This piece carries a servo motor on its machine, holds the front bearing and shaft seal, and closes the housing against hose-down; 1,000 are needed a year. Measured rearward from the mounting face, it enters a 114.3 mm recess (+0/-0.08 on the pilot), takes M10 bolts through 12 mm holes on a 149.2 mm circle at 45 degrees in a bay 140 mm square, and locates a 52 x 15 mm bearing both ways from 9 to 24 mm, with a 41.28 x 6.35 mm seal ahead of it and a 25 mm shaft circlip fitted from the front. Seen from the rear, with x to the right, y up and angles anticlockwise from x, the housing offers a 98 mm register, M5 threads on a 121 mm circle at 34 degrees and every 90 from there, and a 3 mm dowel at (20, -51); the windings begin at 34 mm, and the bearing brings 1.1 kN radially.

The bolt circle is wider than the bay, so the outline is a 127 mm square with R11 corners, leaving over 4 mm of metal outside each bolt hole. It is milled from 6061-T6 plate, then turned, because pilot, seal bore, bearing seat and spigot must share one axis.

The plate is 13 mm thick. The bearing's boss reaches back to 29 mm, with 7 mm of wall round the seat and room for a circlip groove behind the bearing. The front shoulder has a 37 mm bore, so the shaft circlip and its pliers pass before the seal goes in. An annular pocket between boss and spigot removes idle metal.

The spigot is 0.08 mm under its register and has an O-ring groove. The M5 heads rest 5.3 mm below the mounting face and end 0.3 mm below it, in 10 mm counterbores that nick the pilot's edge, so nothing stands proud against the machine.

The model, in build123d:

```python
"""Front flange."""

import math
from build123d import *

FLANGE, FLANGE_T, FLANGE_R = 127, 13, 11
PILOT_D, PILOT_H = 114.26, 2.5  # NEMA 143TC pilot, 114.3 +0/-0.08
BOLT_CIRCLE, BOLT_HOLE, BOLT_MOUTH = 149.2, 12, 12.5  # NEMA 143TC bolt circle
SCREW_CIRCLE, SCREW_ANGLE, SCREW_BORE, SCREW_SINK = 121, 34, 10, 5.3
SEAL_D = 41.28
SEAL_FLOOR = 4.2
FLANGE_WEB_D, FLANGE_BOSS_D, FLANGE_BOSS_END, FLANGE_POCKET_D = 37, 66, 29, 90
REGISTER_D = 98
SPIGOT_L = 9
SPIGOT_PLAY = 0.08
LEAD_IN = 0.5
GLAND_DEPTH = 1.5
GLAND_W = 2.8
GLAND_AT = 3
DOWEL_XY = (20, -51)
DOWEL_L = 10
DOWEL_SLIP = 3.3
PITCH = {3: 0.5, 4: 0.7, 5: 0.8, 6: 1}
CLEARANCE = {3: 3.4, 4: 4.5, 5: 5.5}
DRILL_POINT = 140
FRONT_BEARING, FRONT_BEARING_AT = (25, 52, 15), 9
BORE_CLIP = (55, 2, 2.15)  # DIN 472 52


def slope(degrees):
    return math.tan(math.radians(degrees))


def polar(radius, degrees):
    return radius * math.cos(math.radians(degrees)), radius * math.sin(math.radians(degrees))


FLANGE_SCREWS = [polar(SCREW_CIRCLE / 2, SCREW_ANGLE + 90 * k) for k in range(4)]
BOLT_HOLES = [polar(BOLT_CIRCLE / 2, 45 + 90 * k) for k in range(4)]


def outline(points, plane=Plane.XY):
    """A sketch through points (x, y) or (x, y, corner radius)."""
    with BuildSketch(plane) as sketch:
        Polygon(*[p[:2] for p in points], align=None)
        for radius in {p[2] for p in points if len(p) > 2}:
            corners = [p[:2] for p in points if p[2:] == (radius,)]
            fillet([v for v in sketch.vertices() if any(math.dist((v.X, v.Y), c) < 1e-5 for c in corners)], radius)
    return sketch.sketch


def half_section(points):
    """A sketch through points (radius, z), to be revolved."""
    return outline(points, Plane.XZ)


def drill_depth(size, depth):
    """How deep the tap drill goes under a thread of this depth."""
    return depth + 3 * PITCH[size]


def blind_hole(d, depth, size=None):
    """A drilled hole from z = 0 downward; with size, it is tapped to this depth."""
    wall = [(size / 2, 0), (size / 2, -depth), (d / 2, -depth)] if size else [(d / 2, 0)]
    end = drill_depth(size, depth) if size else depth
    with BuildPart() as hole:
        revolve(half_section([(0, 0), *wall, (d / 2, -end), (0, -end - d / 2 / slope(DRILL_POINT / 2))]), Axis.Z)
    return hole.part


def on_rear(z, points):
    return [Location((x, y, z)) for x, y in points]


def on_front(z, points):
    return [Location((x, y, z), (180, 0, 0)) for x, y in points]


def spigot_points(register, face, way):
    """From the joint face to the tip of a spigot with its O-ring groove; way is 1 to the rear, -1 to the front."""
    r, root = (register - SPIGOT_PLAY) / 2, register / 2 - GLAND_DEPTH
    steps = [(r, 0), (r, GLAND_AT), (root, GLAND_AT), (root, GLAND_AT + GLAND_W), (r, GLAND_AT + GLAND_W), (r, SPIGOT_L - LEAD_IN), (r - LEAD_IN, SPIGOT_L)]
    return [(radius, face + way * z) for radius, z in steps]


seat, back = FRONT_BEARING[1] / 2, FRONT_BEARING_AT + FRONT_BEARING[2]
boss, spigot_end = FLANGE_BOSS_D / 2, FLANGE_T + SPIGOT_L
with BuildPart() as flange:
    with BuildSketch():
        RectangleRounded(FLANGE, FLANGE, FLANGE_R)
    extrude(amount=FLANGE_T)
    pilot = [(0, -PILOT_H), (PILOT_D / 2 - LEAD_IN, -PILOT_H), (PILOT_D / 2, LEAD_IN - PILOT_H), (PILOT_D / 2, 0), (0, 0)]
    revolve(half_section(pilot), Axis.Z)
    # Spigot and bearing boss, with a pocket between them
    rear = [(0, FLANGE_T), *spigot_points(REGISTER_D, FLANGE_T, 1), (FLANGE_POCKET_D / 2, spigot_end), (FLANGE_POCKET_D / 2, FLANGE_T + 1),
            (boss, FLANGE_T + 1), (boss, FLANGE_BOSS_END - LEAD_IN), (boss - LEAD_IN, FLANGE_BOSS_END), (0, FLANGE_BOSS_END)]
    revolve(half_section(rear), Axis.Z)
    # Seal bore; behind it the bearing seat and its circlip groove
    bore = [(0, -PILOT_H), (SEAL_D / 2 + 0.3, -PILOT_H), (SEAL_D / 2, 0.6 - PILOT_H), (SEAL_D / 2, SEAL_FLOOR), (FLANGE_WEB_D / 2, SEAL_FLOOR),
            (FLANGE_WEB_D / 2, FRONT_BEARING_AT), (seat, FRONT_BEARING_AT), (seat, back), (BORE_CLIP[0] / 2, back), (BORE_CLIP[0] / 2, back + BORE_CLIP[2]),
            (seat, back + BORE_CLIP[2]), (seat, FLANGE_BOSS_END - LEAD_IN), (seat + LEAD_IN, FLANGE_BOSS_END), (0, FLANGE_BOSS_END)]
    revolve(half_section(bore), Axis.Z, mode=Mode.SUBTRACT)
    with Locations(*on_front(0, BOLT_HOLES)):
        CounterSinkHole(BOLT_HOLE / 2, BOLT_MOUTH / 2, FLANGE_T, 90)
    with Locations(*on_front(-PILOT_H, FLANGE_SCREWS)):
        CounterBoreHole(CLEARANCE[5] / 2, SCREW_BORE / 2, PILOT_H + SCREW_SINK, PILOT_H + FLANGE_T)
    with Locations(*on_rear(FLANGE_T, [DOWEL_XY])):
        add(blind_hole(DOWEL_SLIP, DOWEL_L / 2 + 1), mode=Mode.SUBTRACT)

result = flange.part
```
